Fixed half of a finger joint in a body-driven prosthesis: a cord closes the fingertip and a spring opens it.

Datum: pivot axis, along Y. X points forward with the finger straight, Z to its back.

- The fingertip turns 90° toward the palm. Its tongue is 6.7 mm wide, with a 3.4 mm hub radius and a flat top at Z 5.08 when straight.
- Its hollow shoulder, radius 8.3 mm, starts at X 3.4 and sweeps round the front.
- Its cord drum is 2.8 mm wide, radius 6.9 mm, with the cord at 6.55 mm.
- Pins: pivot 2 × 14 mm; spring peg 1 × 12 mm at X 4, Z 1.3. Both stay fast in this part.
- The 0.9 mm cord arrives from behind and above, pulling 42 N.
- A stump cup bolts on at X −6, with M2 screws at Y ±5.3, Z 2.5. The drum dips into a hollow in its end, 3.4 mm wide and 7.2 mm in radius about the pivot.
- The opening stop should be quiet.
- Sweat and daily use; 300 a year.

The shoulder sweeps a sphere of 8.3 mm, so the front is a ball of 8 mm radius, which leaves a 0.3 mm gap. Behind it the body widens to 18 mm across at the cup. It is printed in PA12 powder, dyed tan, because the crossing slots for tongue, drum and cord would need several mould slides.

The tongue's slot is 7.2 mm wide. The pivot sits 3.4 mm deep in each cheek, so 42 N bears at 42 / (2 × 3.4 × 2) = 3 MPa. Its hole is printed at 1.94 mm and drilled to size.

The top of the slot stays closed as a hood. A hole in it takes a 2 mm rubber buffer against the click, glued in with its end at Z 5.1, where the tongue meets it when the finger opens. With the hood flush with that end, nylon would meet nylon just as soon and the stop would still click, so the hood's underside stands back 0.2 mm at the buffer, at Z 5.3. It slopes up toward the front by 2.6°, as far as the tongue turns past straight in squeezing the rubber by 0.2 mm. A hard push then lands the tongue flat, and not on the hood's thin front edge.

The cord enters by a 1.8 mm slot and turns over a 1.5 mm steel pin, since it would saw into nylon. The pin's groove opens at the back, where the cup shuts it in. Brass inserts take the M2 screws.

The model, in CadQuery:

```python
"""Joint base. The tip's tongue lands on the end of a rubber buffer and, pushed harder, on the whole underside of the hood."""

import math

import cadquery as cq

PIVOT_SEAT = 1.94
PEG_SEAT = 0.94
DOWEL_GRIP = 0.02
BALL_R, BALL_SLOT, SLOT_BACK, HOOD_Z = 8, 7.2, -5, 5.1
BASE_R, BASE_BACK, CORD_SLOT = 9, -6, (1.5, 1.8)  # the slot's front end and width
BUFFER_X = 4.4
BUFFER = (2, 2.5)
BUFFER_PROUD = 0.2  # the buffer's end lies at HOOD_Z, and the hood stands back from it by this much
HUB_R = 3.4
DRUM_R = 6.9
DRUM_W = 2.8
GUIDE, GUIDE_D, GUIDE_L, BASE_SCREWS, BASE_INSERT_L = (-5.2, 6.8), 1.5, 6, [(-5.3, 2.5), (5.3, 2.5)], 3
TIP_SPRING = {"peg": (4, 1.3), "span": 20, "d": 3, "wire": 0.4}  # with the finger straight; it lifts the long tip and draws the cord back


def cross_round(x, z, d, length=40):
    """A hole or boss along Y."""
    return cq.Workplane("XZ").center(x, z).circle(d / 2).extrude(length / 2, both=True)


slot_end, slot_w = CORD_SLOT
hood_slope = BUFFER_PROUD / BUFFER_X  # that of the tongue when it has squeezed the buffer flush

ball_mid, ball_end = [
    (BALL_R * math.cos(math.radians(a)), BALL_R * math.sin(math.radians(a))) for a in (36, 72)
]
base = (
    cq.Workplane("XY")
    .moveTo(BALL_R, 0)
    .threePointArc(ball_mid, ball_end)
    .tangentArcPoint((BASE_BACK, BASE_R), relative=False)
    .lineTo(BASE_BACK, 0)
    .close()
    .revolve(360, (0, 0, 0), (1, 0, 0))
)

# the tongue's slot
tongue_slot = (
    cq.Workplane("XZ")
    .polyline([
        (-HUB_R - 0.3, 0),
        (SLOT_BACK, -3.5),
        (SLOT_BACK, -12),
        (12, -12),
        (12, HOOD_Z + 12 * hood_slope),
        (2, HOOD_Z + 2 * hood_slope),
    ])
    .close()
    .extrude(BALL_SLOT / 2, both=True)
    .union(cross_round(0, 0, 2 * (HUB_R + 0.3), BALL_SLOT))
)
base = base.cut(tongue_slot)

# the drum's slot
drum_r, drum_front = DRUM_R + 0.3, 2.2
drum_z = math.sqrt(drum_r**2 - drum_front**2)
drum_slot = (
    cq.Workplane("XZ")
    .moveTo(drum_front, drum_z)
    .threePointArc((-drum_r, 0), (drum_front, -drum_z))
    .close()
    .extrude(DRUM_W / 2 + 0.3, both=True)
)
base = base.cut(drum_slot)

cord_back = BASE_BACK - 2
cord_slot = (
    cq.Workplane("XY", origin=(0, 0, 3))
    .center((cord_back + slot_end) / 2, 0)
    .slot2D(slot_end - cord_back, slot_w)
    .extrude(9)
)
base = base.cut(cord_slot)

# the guide pin is pressed in from behind, and the stump cup shuts it in
guide_w = GUIDE_D - DOWEL_GRIP
guide_slot = (
    cq.Workplane("XZ")
    .center(GUIDE[0] - 1, GUIDE[1])
    .slot2D(2 + guide_w, guide_w)
    .extrude(GUIDE_L / 2 + 0.1, both=True)
)
base = base.cut(guide_slot)

base = base.cut(cross_round(0, 0, PIVOT_SEAT))
base = base.cut(cross_round(*TIP_SPRING["peg"], PEG_SEAT))

buffer_hole = (
    cq.Workplane("XY", origin=(BUFFER_X, 0, HOOD_Z - 1))
    .circle((BUFFER[0] + 0.1) / 2)
    .extrude(12 - (HOOD_Z - 1))
)
base = base.cut(buffer_hole)

screw_holes = (
    cq.Workplane("YZ", origin=(BASE_BACK, 0, 0))
    .pushPoints(BASE_SCREWS)
    .circle(1.5)
    .extrude(BASE_INSERT_L + 0.4)
)
base = base.cut(screw_holes)

result = base
```
